- Upright of a small mast that rides on a gantry carriage and holds up cables and a junction box.
- Datum: the top of its foot plate, 84 x 108 mm. Four M8 socket head screws hold the plate down, 28 mm to each side of the post's middle and 44 mm in front of and behind it.
- Arm: a 60 mm square tube, 625 mm long, welded to the front face with its centre 293 mm up. It brings 50 Nm of bending.
- Junction box: on a plate 260 mm wide and 200 mm high against the right-hand face, centred 518 mm up; about 5 kg.
- The carriage brakes at 5.6 m/s².
- The top must be closed by a cap that also takes an M8 eye.
- Workshop air with coolant mist.
- Eight a year.

Two things are welded to neighbouring sides of this post, so flat faces matter more than strength. I use square tube, 60 x 60 x 6 mm in S355, sawn to length and painted after welding. The faces match the arm's tube, and the same stock serves both.

Bending is slight: 50 Nm on a section modulus of about 20,000 mm³ is 2.5 MPa. Braking adds about as much sideways: some 26 kg of post, loaded arm, plate and box, on average 0.36 m up, give 52 Nm at 5.6 m/s². Together that is about 5 MPa at the foot. Stiffness is ample too. The post's own bending lowers the end of the arm by less than 0.1 mm.

The length is 588 mm. That carries the tube 70 mm past the middle of the junction box's plate, so the plate has a 170 mm seam on each side although it stands a little above the post. The foot plate leaves 12 mm for a seam left and right. In front and behind, the screw heads stand 8.5 mm from the tube's corners, which is enough for a 5 mm seam. There are no holes in the tube.

The model, in CadQuery:

```python
"""Mast post."""

import cadquery as cq

RIB = 12
ALU = 25
SMALL_TUBE = (60, 60, 6, 9)
BEAM_H = 260
BLOCK = (98, 60, 45)
SADDLE_Z = (-BLOCK[2], BEAM_H + BLOCK[2])
DECK = SADDLE_Z[1] + ALU
MAST_TOP = 930


def hollow(width, depth, wall, radius, length):
    outer = cq.Workplane("XY").rect(width, depth).extrude(length).edges("|Z").fillet(radius)
    inner = (
        cq.Workplane("XY")
        .rect(width - 2 * wall, depth - 2 * wall)
        .extrude(length)
        .edges("|Z")
        .fillet(radius - wall)
    )
    return outer.cut(inner)


def make_mast_post():
    return hollow(*SMALL_TUBE, MAST_TOP - DECK - RIB)


result = make_mast_post()
```
